In a shredder, a pusher swings over a curved floor of 955 radius, and this piece continues that floor up the back of the hopper. About the pusher's axis, the floor ends 64.5° behind plumb and a ledge starts at 95°. The hopper's side walls are 1,350 apart. Its lower end dips about 20 mm between the chamber's walls, also 1,350 apart, and must lift out freely when the hopper tilts. Behind the seam stands a lip on the floor, its face at a radius of 967. Scrap caught by the pusher loads the surface with up to 5 kN, and plastic slides over it all day. One hopper needs one, so 40 a year.

The inner face has to carry on at 955, so this is a rolled plate. With 10 mm of S355 its back lies at 965, which leaves 2 to the lip behind the seam. Taken as flat, held only at the sides and loaded in the middle, a plate 505 high sees 5,000 × 1,350/4 over 8,417 mm³, or 200 MPa. The curve makes it stiffer still.

It runs from 64.7° to 95°. The 0.2° at the foot is a seam of 3.3 mm, so the plate doesn't land on the floor. Above, it spans the full 1,350 and is welded to both side walls. The part that dips into the chamber is cut back by 3 at each end, so it lifts clear of the walls.

The blank is cut by laser and then rolled. It stays unpainted, since scrap would rub paint off into the chips.

CAD program (build123d, mm):

```python
"""Back wall, with the hopper shut. The origin lies on the axis of the shredder's rotor, 140 ahead of the pusher's axis and 830 below it; y points to the rear and z up."""

import math
from build123d import *

def sin(angle):
    return math.sin(math.radians(angle))


def cos(angle):
    return math.cos(math.radians(angle))


def polar(centre, radius, angle):
    """(y, z) at an angle from straight down, toward the rear."""
    return centre[0] + radius * sin(angle), centre[1] - radius * cos(angle)


HALF = 675  # half the chamber's width
SWING = (140, 830)
FLOOR_R = 955
FLOOR_TO = 64.5
HOPPER_T = 10
SEAM = 3  # between hopper and chamber
BACK_WALL_TO = 95
CUT = Mode.SUBTRACT


def sector(radius, thickness, start, end, x=0, centre=SWING):
    """A side outline between two arcs, about the pusher's axis unless another is given."""
    inner, outer = ([polar(centre, r, a) for a in (start, (start + end) / 2, end)] for r in (radius, radius + thickness))
    with BuildSketch(Plane.YZ.offset(x)) as sketch:
        with BuildLine():
            ThreePointArc(*inner)
            ThreePointArc(*outer)
            Line(inner[0], outer[0])
            Line(inner[2], outer[2])
        make_face()
    return sketch.sketch


with BuildPart() as part:
    extrude(sector(FLOOR_R, HOPPER_T, FLOOR_TO + 0.2, BACK_WALL_TO), HALF, both=True)
    for x in (HALF - SEAM, -HALF):  # its foot dips between the chamber's walls
        extrude(sector(FLOOR_R - 1, HOPPER_T + 2, FLOOR_TO, FLOOR_TO + 1.6, x), SEAM, mode=CUT)

result = part.part
```
